A toothed rubber-like track runs round this wheel on a pool robot. There is one on each side, so 60,000 a year.

Datum: the track's inner edge, z outward along the axle.
- **Track:** inner face at 31 mm radius. Teeth at 8.2 mm pitch in the middle of its 3.5 mm band, 3.5 mm high, about 4 mm wide at the root and 1.8 at the tip, from z 0 to 26.5. The wheel must keep the track from walking outward.
- **Axle end:** a hexagon from z 11.5 to 24.5, 17.3 mm across flats narrowing to 17.0, with a 4.2 mm screw on the axis from outside.
- **Chassis arm:** ribs up to z 4 behind the wheel's rim, and a boss 35 mm across up to z 10.5.
- **Side cover:** begins at z 31.

Peak torque is 4.2 N m at 48 rpm; the track pulls on the wheel with up to 130 N, square to the axle. Sandy pool water, 6 to 35 °C.

25 teeth at 8.2 mm pitch give a 32.6 mm radius in the middle of the band, which matches the 31 mm inner face. Acetal wears slowly against the track and hardly swells in water.

The rim starts at z 5.2, 1.2 mm clear of the arm's ribs. Inside it a 47 mm bore swallows the arm's boss, so the track's pull acts close to the bearing. Grooves 4.8 mm deep leave 1.3 mm under the track's teeth for grit.

At the outer end a 2.5 mm flange closes the grooves. It stands 0.5 mm from the ends of the track's teeth and stops the track from walking off.

A 3 mm web joins rim and hub. The hub's socket is 17.4 mm across flats and narrows with the axle's hexagon, so the fit stays at 0.1 mm. At 4.2 N m its faces see about 9 MPa. A 3 mm end wall takes the screw. All draft runs along the axis, so no slide is needed.

CAD program (build123d, mm):

```python
"""Small wheel. Its rim begins outside the arm's ribs."""

from math import cos, degrees, radians, sin, sqrt, tan
from build123d import *

WALL = 2.5
DRAFT = 0.6
SCREW_HOLE = 4.5
SMALL_R = 31
TRACK_Y = 163.5
SMALL_TEETH = 25
TOOTH_H = 3.5
WHEEL_W = 29.5
SMALL_WEB = 11.5
HEX_AF = 17
CHEEK_Y = 159.5
ARM_RIB_H = (12, 8)
CUT = Mode.SUBTRACT
TAPER = tan(radians(DRAFT))


def polar(r, angle):
    return r * cos(radians(angle)), r * sin(radians(angle))


def rod(d, z0, z1, at=(0, 0), draft=0):
    """A round post or hole, d across at z0 and narrowing toward z1."""
    foot, high = Plane((*at, z0), x_dir=(1, 0, 0), z_dir=(0, 0, z1 - z0)), abs(z1 - z0)
    return Solid.make_cone(d / 2, d / 2 - high * tan(radians(draft)), high, foot) if draft else Solid.make_cylinder(d / 2, high, foot)


def outline(points, r=0):
    """A closed outline with its corners rounded by r, or each by its own."""
    corners, edges = [Vector(*p) for p in points], []
    radii, ends = r if isinstance(r, (list, tuple)) else [r] * len(points), []
    for k, (corner, radius) in enumerate(zip(corners, radii)):
        back, on = (corners[k - 1] - corner).normalized(), (corners[(k + 1) % len(corners)] - corner).normalized()
        half = radians(back.get_angle(on)) / 2
        middle = corner + (back + on).normalized() * (radius / sin(half) - radius) if radius else corner
        ends.append((corner + back * (radius / tan(half)), middle, corner + on * (radius / tan(half))))
    for k, arc in enumerate(ends):
        edges += [Edge.make_three_point_arc(*arc)] if radii[k] else []
        edges.append(Edge.make_line(arc[2], ends[(k + 1) % len(ends)][0]))
    return Wire(edges)


def inset(points, by):
    """The corners of an anticlockwise outline, moved in."""
    moved = []
    for k, p in enumerate(points):
        a, b = (Vector(*p) - Vector(*points[k - 1])).normalized(), (Vector(*points[(k + 1) % len(points)]) - Vector(*p)).normalized()
        shift = Vector(-a.Y - b.Y, a.X + b.X) * (by / (1 + a.dot(b)))
        moved.append((p[0] + shift.X, p[1] + shift.Y))
    return moved


def prism(points, z0, z1, r=0, draft=0, by=0):
    """An anticlockwise outline, set in by `by`, from z0 to z1 and narrowing toward z1."""
    radii = r if isinstance(r, (list, tuple)) else [r] * len(points)

    def ring(z, more):
        return outline([(*p, z) for p in inset(points, more)], [max(v - more, 0.3) if v > 0 else more - v if v else 0 for v in radii])

    if not draft:
        return Solid.extrude(Face(ring(z0, by)), (0, 0, z1 - z0))
    return Solid.make_loft([ring(z0, by), ring(z1, by + abs(z1 - z0) * tan(radians(draft)))], ruled=True)


def hexagon(flats, x=0, y=0, turn=0):
    return [(x + u, y + v) for u, v in (polar(flats / sqrt(3), turn + 60 * k) for k in range(6))]


def toothed_rim(teeth, r, low=0):
    """The outside of a wheel with its flange: a groove for the track's teeth lies on +x."""
    def ring(z, less):
        steps = ((r - less, -2.4 - less), (r - TOOTH_H - 1.3 - less, -1.2 - less), (r - TOOTH_H - 1.3 - less, 1.2 + less), (r - less, 2.4 + less))
        return outline([(*polar(radius, 360 * k / teeth + degrees(off / radius)), z) for k in range(teeth) for radius, off in steps])

    high = WHEEL_W - WALL
    return Solid.make_loft([ring(low, (high - low) * TAPER), ring(high, 0)], ruled=True) + rod(2 * r - 1, high, WHEEL_W)


rim, web, top = SMALL_R - 7.5, SMALL_WEB, WHEEL_W - 5
with BuildPart() as wheel:
    add(toothed_rim(SMALL_TEETH, SMALL_R, CHEEK_Y + ARM_RIB_H[1] + 1.2 - TRACK_Y))
    add([rod(2 * rim, web, -1, draft=-DRAFT), rod(2 * rim, web + 3, WHEEL_W + 1, draft=-DRAFT)], mode=CUT)
    add(prism(hexagon(HEX_AF + 6), web + 3, top + 3, 3, DRAFT))
    add([prism(hexagon(HEX_AF + 0.4), web, top, 0, DRAFT), rod(SCREW_HOLE, top, top + 3)], mode=CUT)

result = wheel.part
```
